An air slide's tool plate comes to rest against a bolt in the front of the cylinder body, and the user turns that bolt to set the retracted position. 10,000 are needed a year.

Measured from the body's front face:

- Body: an M6 thread 15 deep in a hole 18 deep. The body's top lies 6 above the bolt's axis, and nothing may stand above it.
- Lock nut: M6, 3 high, against the body.
- Plate: its back stops at 12 in the basic setting and must be adjustable to 17. Inward, the bolt may go no more than 2.5 past the basic setting, so that the pistons stay clear of their covers.
- A soft pad, 2.5 thick and 8.5 across, takes the blow. Its stem has a 5.4 neck 1.4 long, then a barb, 5.8 across, that ends at 2.3. The bolt must hold it without glue.
- Load 330 N. Indoors. No hexavalent chromium.

The stack settles the head: 12 mm less a 2.5 mm pad and a 4 mm head leaves 5.5 mm under it. The nut fills 3 of those, so the head meets the nut after 2.5 mm inward and the bolt limits itself.

The shank is 18.5 mm long. It engages 13 mm of thread in the basic setting and still 8 mm when set 5 mm out. Nothing stops it from being unscrewed further, which the user must watch.

A hexagon 10 mm across flats is about 11.5 over its corners, so it turns below the body's top. Its face has a recess 5 mm across and 2.5 deep for the pad's stem, with a 6 mm undercut behind a 1.2 mm lip for the barb.

C10C is headed with the recess in it, trimmed and thread rolled; only the undercut needs turning. 330 N on an M6 is about 16 MPa, so soft steel serves. Zinc with a trivalent passivation, dyed yellow, protects it.

The model, in CadQuery:

```python
"""Stop bolt. Origin: under the head."""

import math
import cadquery as cq

LEAD_IN = 0.5  # chamfer on the end of the thread
STOP_THREAD = 6
STOP_SHANK = 18.5
STOP_AF = 10
STOP_HEAD = 4
PAD_STEM_D = 5
PAD_RECESS = 2.5
PAD_GROOVE_D = 6
PAD_GROOVE_W = 1
PAD_LIP = 1.2


def hexagon(af, height):
    """A hexagon on z = 0 with its corners chamfered at both ends."""
    corner = af / math.sqrt(3)
    prism = cq.Workplane("XY").polygon(6, 2 * corner).extrude(height)
    return (
        cq.Workplane("XY")
        .circle(corner + 0.1)
        .extrude(height)
        .edges("%CIRCLE")
        .chamfer(corner - af / 2 + 0.15)
        .intersect(prism)
    )


head = hexagon(STOP_AF, STOP_HEAD)
shank = (
    cq.Workplane("XY")
    .circle(STOP_THREAD / 2)
    .extrude(-STOP_SHANK)
    .faces("<Z")
    .edges()
    .chamfer(LEAD_IN)
)
recess = (
    cq.Workplane("XY", origin=(0, 0, STOP_HEAD))
    .circle(PAD_STEM_D / 2)
    .extrude(-PAD_RECESS)
)
groove = (
    cq.Workplane("XY", origin=(0, 0, STOP_HEAD - PAD_LIP))
    .circle(PAD_GROOVE_D / 2)
    .extrude(-PAD_GROOVE_W)
)
bolt = head.union(shank).cut(recess).cut(groove)

result = bolt
```
